Patients with one good hand must connect the air hose of a rehabilitation glove to its pump unit, and it must not come loose when the hose is dragged about. The hose is soft, 6 mm outside and 4 mm inside. The unit's socket is 10 mm across; depths count from its front face. Its bore is 7.3 mm at 5.5 mm deep, narrows to 6.5 mm at 7 mm and ends at 14 mm. Two opposite slots take 2.2 mm pins: a push and a turn of 55 degrees bring the pins' centres to 3.5 mm depth, behind catches 0.3 mm high. Air at up to 1.1 bar and down to -0.55 bar must not leak. We build 20,000 units a year.

A push and a short turn suit one hand, so the plug gets wings 16 mm across and grip ribs. Two pins of 2.2 mm, 9.6 mm over their ends, stay within the socket's 10 mm.

The seal is an O-ring of 4 x 1.5 mm at 10 mm depth, in the narrow bore and clear of the slots. Its groove is 4.08 mm in diameter, so the ring has (6.5 - 4.08) / 2 = 1.21 mm of room and is squeezed by a fifth. Air pushes the plug out with only 33.2 mm² x 0.11 = 3.65 N. The catches need a spring, and a second O-ring with a 2 mm cord does that job: the grip's shoulder slopes a little, stops 1.87 mm from the socket's face at the middle of the cord and squeezes it by 0.13 mm or 7%, and by 0.43 mm or 22% as the pins pass the catches.

Two barb crests of 4.9 mm hold the hose. Acetal keeps the small pins stiff and tough. The mould parts along the axis, with a slide from each end for the 2.8 mm bore. Its parting line crosses the O-ring's groove, where a ridge would let air past, so flash and step there must stay within 0.05 mm.

The part in FreeCAD (millimetres):

```python
"""Hose plug. Its axis is y; the socket's front face is at y = 75, and depths in the socket run from there toward smaller y."""

import math
import FreeCAD as App
import Part
from FreeCAD import Vector

DRAFT = 1
TUBE_BORE = 3
HOSE_BORE = 4
BARB_L = 5
BARB_GRIP = 0.9
STEM_GRIP = 0.3
HOSE_AIR_D = 2.8
SENSOR_TUBE_BORE = 2.5  # of another tube; this plug has no barb for it
BARB_COUNT = {SENSOR_TUBE_BORE: 1, TUBE_BORE: 1, HOSE_BORE: 2}
HOSE_BARB_L = BARB_COUNT[HOSE_BORE] * BARB_L
SOCKET_D = 10
SOCKET_BORE = 6.5
SOCKET_FLOOR = 61
SOCKET_END = 75
BAYONET_Y = 71.5
BAYONET_D = 2.2
GRIP_L = 12
WING_W = 16
LOCK_RING = (7, 2)  # an O-ring as the bayonet's spring: squeezed by 7%, and by 22% while the pins pass the catches, as the grip's shoulder slopes
GRIP_Y = SOCKET_END + 0.9 * LOCK_RING[1]
O_RING_Y = 65
GROOVE_D = 4.08
GROOVE_W = 2.1
SOCKET_MOUTH = 7.3


def tan(degrees):
    return math.tan(math.radians(degrees))


def polygon(points):
    corners = [Vector(x, y, 0) for x, y in points]
    return Part.Face(Part.makePolygon(corners + corners[:1]))


def turned(profile):
    """A round body about y from (radius, y) points."""
    return polygon(profile).revolve(Vector(0, 0, 0), Vector(0, 1, 0), 360)


def barb(root, bore=TUBE_BORE):
    """(radius, y) along a hose barb, from its root to its tip; the hose's has two crests."""
    tooth = [(STEM_GRIP, 0), (STEM_GRIP, BARB_L / 2), (BARB_GRIP, BARB_L / 2)]
    teeth = [((bore + grip) / 2, root + k * BARB_L + y) for k in range(BARB_COUNT[bore]) for grip, y in tooth]
    return [*teeth, (bore / 2, root + BARB_COUNT[bore] * BARB_L)]


def post(d, low, high, draft=DRAFT):
    """A round boss or core pin that narrows from z = low toward z = high."""
    length = abs(high - low)
    return Part.makeCone(d / 2, d / 2 - length * tan(draft), length, Vector(0, 0, low), Vector(0, 0, high - low))


def plug_bores():
    """The way through the hose plug, from each end to the middle."""
    return [
        post(HOSE_AIR_D, end, GRIP_Y + 3, 0.55).rotated(Vector(0, 0, 0), Vector(1, 0, 0), -90)
        for end in (SOCKET_FLOOR + 1, GRIP_Y + GRIP_L + HOSE_BARB_L)
    ]


r, nose, end = SOCKET_BORE / 2 - 0.1, SOCKET_FLOOR + 1, GRIP_Y + GRIP_L
groove = [(radius, O_RING_Y + side * GROOVE_W / 2) for side in (-1, 1) for radius in (GROOVE_D / 2, r)[::side]]  # squeezes an O-ring 4 x 1.5 by a fifth
shank = [(r, BAYONET_Y - 2.1), (SOCKET_MOUTH / 2 - 0.1, BAYONET_Y - 1.5), (SOCKET_MOUTH / 2 - 0.1, GRIP_Y)]
ribs = [(radius, GRIP_Y + 3.4 * k + y) for k in range(4) for radius, y in ((3, 0), (5, 0.1), (5, 1.5), (3, 1.6))]
plug = turned([(0, nose), (r - 0.4, nose), (r, nose + 0.8), *groove, *shank, *ribs[1:], *barb(end, HOSE_BORE), (0, end + HOSE_BARB_L)])

bayonet_l = SOCKET_D - 0.4
bayonet = Part.makeCylinder(BAYONET_D / 2, bayonet_l, Vector(0, BAYONET_Y, -bayonet_l / 2))

# wings to turn it by
wing_l = GRIP_L - 1
wings = Part.makeBox(WING_W, wing_l, 1.6, Vector(-WING_W / 2, GRIP_Y + GRIP_L / 2 - 0.1 - wing_l / 2, -0.8))
wings = wings.makeFillet(2, [e for e in wings.Edges if e.BoundBox.ZLength > 1])

plug = plug.multiFuse([bayonet, wings]).removeSplitter()
for bore in plug_bores():
    plug = plug.cut(bore)

result = plug.removeSplitter()
Part.show(result)
```
